This body joins a robot's forearm, its gripper and the tube to its camera head, and houses the gripper's roll drive. With the datum on the roll axis abreast of the forearm joint (x across, y toward the head, z up), the joint's axis lies along x at z=-14: its 40 x 50 mm bearing starts at x=-36 and its hub, on six M3 at 34 mm, at x=-37.5; its 28 mm brake and encoder reach into the body to x=-19.5. A 35 x 1 mm tube begins at y=62; the gripper's 37 x 7 mm bearing lies at y=-54 to -47, with a circlip behind it on the gripper's spindle; a 22 mm gearmotor, 52 mm long, has its face at y=-46, x=22.9, z=-16.1; a 14.1 mm camera passes at x=-17, z=-23; an end plate closes y=-62 and a side cover x=36.5. The stay of the gripper's slip ring stands on the floor at x=0, y=7, held from below by a 2.9 mm tapping screw. The joint drives with 27 N m at its peak, in rain; 250 a year.

Three parts of the arm meet here, and any joint between them would add play at the fingers. One block of 6061-T6, milled from plate, therefore carries the joint's boss, the bearing seat and the tube's spigot.

The side at x=36.5 is open, so motor and wiring go in from there. The walls above and below are 2 mm thick, but for the bulge over the roll axis, where the upper one grows to as much as 9 mm, and the joint's is 3 mm. The hole for the stay's screw goes through the floor and would let the rain in, so the screw's head is set in neutral-curing silicone, afresh each time the screw has been out. An 8 mm bulkhead holds both the gripper's bearing, pressed into 36.98 mm, and the gearmotor beside it. The gearmotor reaches down to z=-27.1, where a corner of 7.5 mm, as the pocket has elsewhere, would stand 0.3 mm proud of the bulkhead and keep the motor from seating flat. That lower corner therefore has a radius of 5 mm from the open side in to x=15, and begins 0.4 mm below the motor. Round the roll axis the section bulges to a radius of 23 mm, which leaves 4.5 mm over the bearing without making the whole body taller; toward the camera's hole 3 mm remain.

The boss has a 39.9 mm pilot that centres it in the joint's bearing, bears on the inner ring and has a land for a seal. The spigot is 32.9 mm across and 30 mm long, bored 28 mm for the head's cables and cross-drilled for pins.

The part in FreeCAD (millimetres):

```python
"""Wrist body."""

import math
import FreeCAD as App
import Part
from FreeCAD import Vector

SEAL_LEAD = 20
SEAL_LEAD_L = 0.8
TUBE_3_X = 40
TUBE_3_OFFSET = 14
TUBE_3 = (35, 1)
SPIGOT_L = 30
HEAD_SPIGOT_BORE = 28
TUBE_PIN_D = 4
TUBE_PIN_AT = 12
WRIST_X = (-31.5, 36.5)
WRIST_Y = 62
WRIST_Z = (-34.5, 16)
RIDGE_R = 23
WRIST_WALL = 2
WRIST_BULKHEAD = -46
ROLL_SEAT = 36.98
WRIST_CAMERA_AT = (-17, -23)

# The wrist's strain wave joint; z = 0 is the outer side of its output bearings
JOINT_X = 76  # where z = 0 lies across the arm
BEARING = (40, 50)  # bore, outside
HUB_BOLTS = (34, 6, 3)  # circle, count, thread
JOINT_FACE = -4.5
HUB_FACE = 1.5
BRAKE_D = 28

MOTOR_BOLTS = (17, 2, 2.5)  # circle, count, thread
ROLL_DISTANCE, ROLL_BEARING = 1 * (36 + 20) / 2, -35
THREADS = {2.5: (0.45, 2.9, 4.5), 2.9: (1.3, 3.4, 5.5), 3: (0.5, 3.4, 5.5)}  # pitch, clearance hole, head
WAYS = {"X": Vector(1, 0, 0), "Y": Vector(0, 1, 0), "Z": Vector(0, 0, 1)}


def polar(radius, angle, centre=(0, 0)):
    return centre[0] + radius * math.cos(math.radians(angle)), centre[1] + radius * math.sin(math.radians(angle))


def circle_of(diameter, count, start=0, centre=(0, 0)):
    return [polar(diameter / 2, start + 360 * k / count, centre) for k in range(count)]


def grid(us, vs):
    return [(u, v) for u in us for v in vs]


def on_axis(axis, level, at=(0, 0)):
    """A point at a level; at is (y, z), (x, z) or (x, y) on the plane across that axis."""
    return {"X": Vector(level, *at), "Y": Vector(at[0], level, at[1]), "Z": Vector(*at, level)}[axis]


def disc(diameter, axis, start, end, centre=(0, 0)):
    return Part.makeCylinder(diameter / 2, end - start, on_axis(axis, start, centre), WAYS[axis])


def panel(x, y, z, axis, radius):
    """A block between limits, with its edges along an axis rounded."""
    block = Part.makeBox(x[1] - x[0], y[1] - y[0], z[1] - z[0], Vector(x[0], y[0], z[0]))
    edges = [e for e in block.Edges if abs(e.tangentAt(e.FirstParameter).dot(WAYS[axis])) > 0.9]
    return block.makeFillet(radius, edges)


def turned(profile, origin, way):
    """Revolves a profile of (diameter, z), with z along way from the origin."""
    points = [Vector(d / 2, 0, z) for d, z in profile]
    face = Part.Face(Part.makePolygon(points + points[:1]))
    solid = face.revolve(Vector(0, 0, 0), Vector(0, 0, 1), 360)
    solid.Placement = App.Placement(origin, App.Rotation(Vector(0, 0, 1), way))
    return solid


def bore(diameter, depth, origin, way):
    """A seat with a lead-in at its mouth."""
    return turned([(0, 0), (diameter + 0.8, 0), (diameter, -0.4), (diameter, -depth), (0, -depth)], origin, way)


def lead_in(length):
    """How much the lead-in for an O-ring changes a diameter."""
    return 2 * length * math.tan(math.radians(SEAL_LEAD))


def seal_end(d, z, length=SEAL_LEAD_L):
    """The corners of a turned end that is pushed through an O-ring."""
    return [(d, z - length), (d - lead_in(length), z)]


def tapped(d, length, origin, way):
    """A blind tapped hole with room under the tip of a screw that enters by length."""
    pitch = THREADS[d][0]
    end = -length - 1.6 * pitch
    return turned([(0, 0), (d, 0), (d, end), (d - pitch, end), (d - pitch, end - 1.7 * pitch),
                   (0, end - 1.7 * pitch - 0.3 * (d - pitch))], origin, way)


def wrist_section():
    (left, right), (low, high) = WRIST_X, WRIST_Z
    corner, inner = 5, 8

    def at(x, z):
        return Vector(x, -WRIST_Y, z)

    def line(a, b):
        return Part.LineSegment(at(*a), at(*b)).toShape()

    def arc(a, b, c):
        return Part.Arc(at(*a), at(*b), at(*c)).toShape()

    # the hollows between the ridge and the flat top
    z = high + inner
    x = math.sqrt((RIDGE_R + inner) ** 2 - z ** 2)
    angle = math.degrees(math.atan2(z, x))
    ridge_x, ridge_z = polar(RIDGE_R, angle)
    mid_x, mid_z = polar(inner, 225 + angle / 2, (x, z))
    return Part.Face(Part.Wire([
        line((left + corner, low), (right, low)),
        line((right, low), (right, high)),
        line((right, high), (x, high)),
        arc((x, high), (mid_x, mid_z), (ridge_x, ridge_z)),
        arc((ridge_x, ridge_z), (0, RIDGE_R), (-ridge_x, ridge_z)),
        arc((-ridge_x, ridge_z), (-mid_x, mid_z), (-x, high)),
        line((-x, high), (left + corner, high)),
        arc((left + corner, high), polar(corner, 135, (left + corner, high - corner)), (left, high - corner)),
        line((left, high - corner), (left, low + corner)),
        arc((left, low + corner), polar(corner, 225, (left + corner, low + corner)), (left + corner, low)),
    ]))


ROLL_MOTOR_AT = polar(ROLL_DISTANCE, ROLL_BEARING)
WRIST_JOINT = Vector(TUBE_3_X - JOINT_X, 0, -TUBE_3_OFFSET)

(left, right), (low, high), wall = WRIST_X, WRIST_Z, WRIST_WALL
inside = TUBE_3[0] - 2 * TUBE_3[1] - 0.1

body = wrist_section().extrude(Vector(0, 2 * WRIST_Y, 0))
spigot = turned([(0, 0), (inside, 0), (inside, SPIGOT_L - 0.8), (inside - 1.6, SPIGOT_L), (0, SPIGOT_L)],
                Vector(0, WRIST_Y, 0), WAYS["Y"])

# What the wrist offers its joint: seal land, clamp shoulder, pilot, and room for the brake
bearing_bore, outside = BEARING
root = JOINT_FACE - 5
boss = turned([(0, root), (outside - 4.3, root), *seal_end(outside - 4.3, -1.3),
               (bearing_bore + 3.5, -1.3), (bearing_bore + 3.5, 0), (bearing_bore - 0.1, 0),
               (bearing_bore - 0.1, HUB_FACE), (0, HUB_FACE)], WRIST_JOINT, Vector(-1, 0, 0))
body = body.fuse(spigot).fuse(boss).removeSplitter()

cuts = [
    panel((left + 3, right), (WRIST_BULKHEAD, WRIST_Y - 8), (low + wall, high - wall), "X", 7.5),
    panel((left + 3, right), (0, WRIST_Y - 3), (low + 12, high - 12), "X", 7.5),
]

# a tighter corner, so that the gearmotor seats flat
block = Part.makeBox(right - 15, -30 - WRIST_BULKHEAD, -20 - low - wall, Vector(15, WRIST_BULKHEAD, low + wall))
corner = [e for e in block.Edges
          if abs(e.CenterOfMass.y - WRIST_BULKHEAD) < 1e-4 and abs(e.CenterOfMass.z - low - wall) < 1e-4]
cuts.append(block.makeFillet(5, corner))

cuts += [
    bore(HEAD_SPIGOT_BORE, SPIGOT_L, Vector(0, WRIST_Y + SPIGOT_L, 0), WAYS["Y"]),
    disc(TUBE_PIN_D, "Z", -inside, inside, (0, WRIST_Y + TUBE_PIN_AT)),
    disc(18, "Y", WRIST_Y - 12, WRIST_Y, (0, -4)),
    disc(41, "Y", -WRIST_Y, 8 - WRIST_Y),
    disc(24, "Y", -WRIST_Y, 8 - WRIST_Y, ROLL_MOTOR_AT),
    panel((12.5, right - 2.5), (-WRIST_Y, 8 - WRIST_Y), (low + 2.5, 4.5), "Y", 6.5),
    bore(ROLL_SEAT, 7, Vector(0, 8 - WRIST_Y, 0), Vector(0, -1, 0)),
    disc(34.5, "Y", -WRIST_Y, -6),  # passes the spread circlip
    disc(7, "Y", -WRIST_Y, WRIST_BULKHEAD, ROLL_MOTOR_AT),
    disc(14.2, "Y", -WRIST_Y, WRIST_BULKHEAD + 8, WRIST_CAMERA_AT),
]

# room for the brake, and the hub screws
hub_x = WRIST_JOINT.x - HUB_FACE
cuts.append(disc(BRAKE_D + 0.5, "X", hub_x, hub_x + 9, (0, -TUBE_3_OFFSET)))
for at in circle_of(*HUB_BOLTS[:2], centre=(0, -TUBE_3_OFFSET)):
    cuts.append(disc(THREADS[HUB_BOLTS[2]][1], "X", hub_x, hub_x + 9, at))

# roll motor screws, with counterbored heads
grip, sink = 4.5, 4
_, hole, head = THREADS[MOTOR_BOLTS[2]]
for at in circle_of(*MOTOR_BOLTS[:2], ROLL_BEARING + 90, ROLL_MOTOR_AT):
    cuts.append(turned([(0, sink), (head + 0.5, sink), (head + 0.5, 0), (hole, 0), (hole, -grip), (0, -grip)],
                       on_axis("Y", WRIST_BULKHEAD - grip, at), Vector(0, -1, 0)))

# stay screw: its head is set in silicone, which keeps the rain out
cuts.append(disc(THREADS[2.9][1], "Z", low, low + wall, (0, 7)))

# wrist plate screws
for at in [(-24, 9), (24, 9), (-26, -10), (8, -28.5)]:
    cuts.append(tapped(3, 12 - 7, on_axis("Y", -WRIST_Y, at), Vector(0, -1, 0)))

# wrist cover screws
for at in grid((-50, 58), (-26.5, 8)):
    cuts.append(tapped(2.5, 10 - 5, on_axis("X", right, at), WAYS["X"]))

for tool in cuts:
    body = body.cut(tool)

result = body.removeSplitter()
Part.show(result)
```
